- Horizontal frame member of a welded solvent cabinet. It joins two upright posts, 40 mm square, whose facing sides are 1,545 mm apart.
- Worst position: at the bottom, under two full drums of 300 kg each. Four bearers, 40 mm square, butt against its side, centred 67, 707, 838 and 1,478 mm from the left post. The two under a parked drum bring 740 N each; the two under a drum that has just rolled in over the rail bring 1,160 N each.
- Sheet panels are joined to its flat faces, in line with the posts' faces.
- Solvent vapour, spills and wash water reach it.
- 240 a year.

The rail needs flat faces for sheet and bearers, and the same 40 mm width as the posts. A 40 x 40 square tube with 2 mm walls gives both. It is 304 stainless, which bears the solvent without paint, and is sawn square to 1,545 mm for welding all round at the ends.

With pinned ends, the four loads give 750 Nm near the middle. The section modulus is about 3,470 mm³, so the bare tube would reach 216 MPa, about where 304 yields, and sag 12 mm. If the posts keep the ends from turning, the moment falls to 445 Nm, the stress to 128 MPa and the sag to 3 mm. The end welds therefore matter as much as the wall, and the sheet joined along the rail stiffens it further. The rail has no holes, so nothing weakens it and no liquid gets in.

CAD program (CadQuery, mm):

```python
"""Bay rail, drawn upright: z runs along it from its end at the left post."""

import cadquery as cq

TUBE = 40
TUBE_R = 4
RAIL_WALL = 2
SPLIT = 1585
BAY_W = SPLIT - TUBE


def square_tube(length, wall=RAIL_WALL):
    outer = cq.Workplane("XY").rect(TUBE, TUBE).extrude(length).edges("|Z").fillet(TUBE_R)
    inner = (
        cq.Workplane("XY")
        .rect(TUBE - 2 * wall, TUBE - 2 * wall)
        .extrude(length)
        .edges("|Z")
        .fillet(TUBE_R - wall)
    )
    return outer.cut(inner)


def make_bay_rail():
    return square_tube(BAY_W)


result = make_bay_rail()
```
